Please design the carrier for a gearbox's input shaft. Take the centre of the box as zero and measure outward along the shaft.

It fits a 100 H7 bore in a face at 70, over a 0.5 shim, sealed by a 96 x 2.5 O-ring. Four M8 x 20 screws, heads 13 across and 5 high, go into threads on a 116 circle at 45 degrees. Two bearing cups, 72 x 15, stand with their backs towards each other at 79.25 and 98.75; their cones reach from 61 to 117.1. Beyond them the shaft has a 45 mm seal track up to 126.3, and the customer's hub stops at 130. A plate with a 135 H7 hole may centre the box on this part. Oil from the box must reach both bearings and drain back from behind the seal. The inner cup sees about 10 kN radially, and the thrust is 3.4 kN outward or 0.8 inward. We build 600 a year.

Two cups with their backs together want one shoulder between them, so I leave a ring of 62 bore from 79.25 to 98.75. One cup is pressed in from each end. The outer one has to pass the seal's bore, which is why the seal is a 45 x 75 x 8 and not a 68: its 75 mm bore clears the 72 mm cup.

The part is grey iron, sand cast on a core and turned. The barrel is 90 across and ends at 128, 2 short of the hub. That leaves 9 mm of wall round the outer cup and 7.5 round the seal.

Four 12 mm oil ways on a 68 circle run from the spigot's end to 116.5, past both cups. They feed the rollers and drain the seal's space, and leave 5 mm of wall outside them. The 134.94 rim is an f7 fit in the customer's hole under the paint, and the screw heads sink into counterbores with 6 mm of iron beneath.

The part in OpenSCAD (millimetres):

```openscad
// Neck.

$fn = 96;

CUBE = 140;
FACE = CUBE / 2;
BORE_D = 100;
FLANGE_D = 135 - 0.06;
NECK_D = 90;
NECK_TOP = 128;
NECK_FLANGE_TOP = 85;
SHIM_GAUGES = [0.1, 0.15, 0.2, 0.5];
SHIM_T = SHIM_GAUGES[len(SHIM_GAUGES) - 1];
SEAT = FACE + SHIM_T;
SPIGOT_D = BORE_D - 0.03;  // h7
SPIGOT_END = 58.5;
ORING_D = 96;
ORING_Z = 65;
GROOVE_W = 3.3;
SCREWS = 4;
SCREW_PCD = 116;
SCREW_L = 20;
SCREW_SEAT = SEAT + 6;
SCREW_HOLE = 9;
COUNTERBORE = 14;
BEARING_OD = 72;
BEARING_T = 18.25;
CUP_SEAT_D = BEARING_OD - 0.03;  // N7
SHOULDER_D = 62;
INNER_CONE = 61;
ARBOR_CONE = 117;
OUTER_CUP = ARBOR_CONE - BEARING_T;
TRACK_D = 45;
INPUT_SEAL = [TRACK_D, 75, 8];
INPUT_SEAL_SEAT = 118;
OIL_WAYS = 4;
OIL_WAY_D = 12;
OIL_WAY_PCD = 68;
NECK_WAY_END = INPUT_SEAL_SEAT - 1.5;

low = ORING_Z - GROOVE_W / 2;
high = ORING_Z + GROOVE_W / 2;
inner = INNER_CONE + BEARING_T;
outer = OUTER_CUP;
seal_od = INPUT_SEAL[1];

eps = 0.01;

// [diameter, z] corners of the section, chamfers included
section = [
    // spigot with its O-ring groove
    [CUP_SEAT_D, SPIGOT_END + 1],
    [CUP_SEAT_D + 2, SPIGOT_END],
    [SPIGOT_D - 2, SPIGOT_END],
    [SPIGOT_D, SPIGOT_END + 1],
    [SPIGOT_D, low],
    [ORING_D, low],
    [ORING_D, high],
    [SPIGOT_D, high],
    // bolting face and flange
    [SPIGOT_D, SEAT],
    [FLANGE_D - 2 * 0.3, SEAT],
    [FLANGE_D, SEAT + 0.3],
    [FLANGE_D, NECK_FLANGE_TOP - 0.5],
    [FLANGE_D - 2 * 0.5, NECK_FLANGE_TOP],
    // neck
    [NECK_D, NECK_FLANGE_TOP],
    [NECK_D, NECK_TOP - 0.5],
    [NECK_D - 2 * 0.5, NECK_TOP],
    // seal seat
    [seal_od + 0.6, NECK_TOP],
    [seal_od, NECK_TOP - 1],
    [seal_od, INPUT_SEAL_SEAT],
    // bearing seats and the shoulder between them
    [CUP_SEAT_D + 2 * 0.5, INPUT_SEAL_SEAT],
    [CUP_SEAT_D, INPUT_SEAL_SEAT - 0.5],
    [CUP_SEAT_D, outer],
    [SHOULDER_D, outer],
    [SHOULDER_D, inner],
    [CUP_SEAT_D, inner],
];

module body() {
    rotate_extrude($fn = 192)
        polygon([for (p = section) [p[0] / 2, p[1]]]);
}

module polar_array(radius, start, count) {
    for (i = [0 : count - 1])
        rotate([0, 0, start + i * 360 / count])
            translate([radius, 0, 0])
                children();
}

module screw_holes() {
    translate([0, 0, SEAT - eps])
        polar_array(SCREW_PCD / 2, 45, SCREWS)
            cylinder(d = SCREW_HOLE, h = SCREW_SEAT - SEAT + 2 * eps);
}

module counterbores() {
    translate([0, 0, SCREW_SEAT])
        polar_array(SCREW_PCD / 2, 45, SCREWS)
            cylinder(d = COUNTERBORE, h = SCREW_L);
}

module oil_ways() {
    translate([0, 0, SPIGOT_END - eps])
        polar_array(OIL_WAY_PCD / 2, 0, OIL_WAYS)
            cylinder(d = OIL_WAY_D, h = NECK_WAY_END - SPIGOT_END + eps);
}

difference() {
    body();
    screw_holes();
    counterbores();
    oil_ways();
}
```
